A training cell's table top is laid from planks 200 mm wide between two side rails 1000 mm apart, and one plank in each cell, 40 a year, also carries a robot arm with peaks of 200 N m. Stations are moved about on M6 nuts for 8 mm slots, 40 mm apart, and each rail is held to the plank's end by two M6 at 80 mm either side of its middle and 14.5 mm below the top. The arm's six M8 bolts stand 60° apart, the first straight to the right along the plank, on a Ø140 circle centred 20 mm to the left and 20 mm to the front of the plank's middle, in Ø15 sleeves that rest on a steel plate under the plank and reach 25 mm up, into seats 5.2 mm deep in the arm's base; the whole table must stay light.

Movable stations mean T-slots, and low weight means a hollow section: sawn 6063 profile, 20 mm thick, with five slots and a void between each pair. The section has about 1835 mm² of metal, so the slat weighs 1835 × 1000 × 2.7 × 10⁻⁶ = 5.0 kg against 10.8 for a solid bar.

The 20 mm thickness matches the sleeves. They reach 5 mm into seats 5.2 mm deep, so the base first clamps the slat, and after 0.2 mm the sleeves take over before the hollow section is crushed.

Six Ø15.1 holes go right through for the sleeves, which also locate the base. A small port runs under each slot. The two outer ones are tapped M6, 18 mm deep, at both ends for the rails, so the ends need no drilling.

CAD program (build123d, mm):

```python
"""Arm slat."""

from functools import cache
from math import radians, sin, tan
from types import SimpleNamespace as Sizes
from typing import NamedTuple
from build123d import *

class Bolts(NamedTuple):
    """A circle of screws or pins: how many, on what diameter, their size and length, and the angle of the first."""

    count: int
    pcd: float
    d: float
    length: float
    phase: float = 0

    def at(self, z, from_below=False):
        return [Rot(0, 0, self.phase + 360 * k / self.count) * Pos(self.pcd / 2, 0, z) * Rot(180 * from_below, 0, 0) for k in range(self.count)]


PITCH = {3: 0.5, 4: 0.7, 5: 0.8, 6: 1.0, 8: 1.25, 10: 1.5, 12: 1.0, 16: 1.5, 18: 1.0, 24: 1.5}
BASE = Sizes(d=164, rim=14, height=91, waist=(130, 52), wall=7, pocket=16, boss=30, socket_z=40, socket_thread=24, bolts=Bolts(6, 140, 8, 50))
SLOT = Sizes(pitch=40, mouth=8.2, lip=3, width=16, depth=9, wall=2.5, port_depth=14.5)  # 40-series profile, slot 8
TABLE = Sizes(left=-480, length=1000, front=-480, slat=200, slats=5, strip=80, t=20, tap_depth=18, screw_sink=10, screw_bore=12)
TABLE.mid_x, TABLE.depth = TABLE.left + TABLE.length / 2, TABLE.slats * TABLE.slat + TABLE.strip
SLAT_Y = [TABLE.front + TABLE.slat * (k + 0.5) for k in range(TABLE.slats)]
BASE_SLEEVE = Sizes(d=15, bore=8.5, length=25, seat=15.1, nip=0.2)  # DIN 179; dowels the base to the hollow slat and ends short, so that the slat is clamped


class Round(float):
    """Marks a corner of a profile as a radius; a plain number there is a chamfer."""


def outline(points):
    """A face in XY through (x, y) or (x, y, corner)."""
    ends = []
    for k, (x, y, *corner) in enumerate(points):
        here = Vector(x, y)
        if not corner:
            ends.append((here, None, here))
            continue
        back, on = ((Vector(*p[:2]) - here).normalized() for p in (points[k - 1], points[(k + 1) % len(points)]))
        size, half = corner[0], radians(back.get_angle(on)) / 2
        if isinstance(size, Round):
            ends.append((here + back * (size / tan(half)), here + (back + on).normalized() * (size / sin(half) - size), here + on * (size / tan(half))))
        else:
            ends.append((here + back * size, None, here + on * size))
    edges = []
    for (first, middle, last), following in zip(ends, ends[1:] + ends[:1]):
        if middle is not None:
            edges.append(Edge.make_three_point_arc(first, middle, last))
        elif (last - first).length > 1e-6:
            edges.append(Edge.make_line(first, last))
        if (following[0] - last).length > 1e-6:
            edges.append(Edge.make_line(last, following[0]))
    return Face(Wire(edges))


def plain_hole(d, depth):
    """Holes start at z = 0 and run down."""
    return Solid.make_cylinder(d / 2, depth, Plane((0, 0, -depth)))


def cut(tool, places):
    with Locations(*places):
        add(tool, mode=Mode.SUBTRACT)


def facing(origin, z_dir, x_dir):
    return Location(Plane(origin=origin, x_dir=x_dir, z_dir=z_dir))


def slot_points(centre, face):
    """A T-slot in the top face, passed from right to left."""
    half = [(SLOT.mouth / 2, 0), (SLOT.mouth / 2, SLOT.lip), (SLOT.width / 2, SLOT.lip), (SLOT.width / 2, SLOT.depth)]
    return [(centre + x, face - y) for x, y in half] + [(centre - x, face - y) for x, y in reversed(half)]


def disc(d, x=0, y=0):
    return Face(Wire.make_circle(d / 2, Plane((x, y, 0))))


def slot_centres(width):
    return [SLOT.pitch * (k + 0.5) - width / 2 for k in range(width // SLOT.pitch)]


@cache
def slat_section(width):
    """Slots on top, a screw port under each, a void between them and a groove in each edge."""
    half, t, wall, centres = width / 2, TABLE.t, SLOT.wall, slot_centres(width)
    groove = [(half, -t / 2 - 3), (half - 5, -t / 2 - 3), (half - 5, -t / 2 + 3), (half, -t / 2 + 3)]
    rim = [(half, -t, Round(1)), *groove, (half, 0, Round(1)), *(p for c in reversed(centres) for p in slot_points(c, 0)), (-half, 0, Round(1)), *((-x, y) for x, y in reversed(groove)), (-half, -t, Round(1))]
    narrow, wide, step = (SLOT.pitch - SLOT.width) / 2 - wall, SLOT.pitch / 2 - 2 * wall, -SLOT.depth - wall
    void = [(narrow, -wall), (-narrow, -wall), (-narrow, step), (-wide, step), (-wide, wall - t), (wide, wall - t), (wide, step), (narrow, step)]
    voids = [outline([(c + SLOT.pitch / 2 + x, y) for x, y in void]) for c in centres[:-1]]
    return outline(rim).cut(*voids, *(disc(6 - PITCH[6], c, -SLOT.port_depth) for c in centres)).face()


def port_ends(width):
    """The two outer screw ports, at both ends of a slat."""
    return [facing((side * TABLE.length / 2, y, -SLOT.port_depth), (side, 0, 0), (0, 1, 0)) for side in (-1, 1) for y in slot_centres(width)[::width // SLOT.pitch - 1]]


ARM_HOLES = [Pos(-TABLE.mid_x, -SLAT_Y[2], 0) * spot for spot in BASE.bolts.at(0)]
width = TABLE.slat
holes = ARM_HOLES

with BuildPart() as p:
    extrude(Plane.YZ * slat_section(width), TABLE.length / 2, both=True)
    cut(plain_hole(6, TABLE.tap_depth), port_ends(width))
    if holes:
        cut(plain_hole(BASE_SLEEVE.seat, TABLE.t), holes)

result = p.part
```
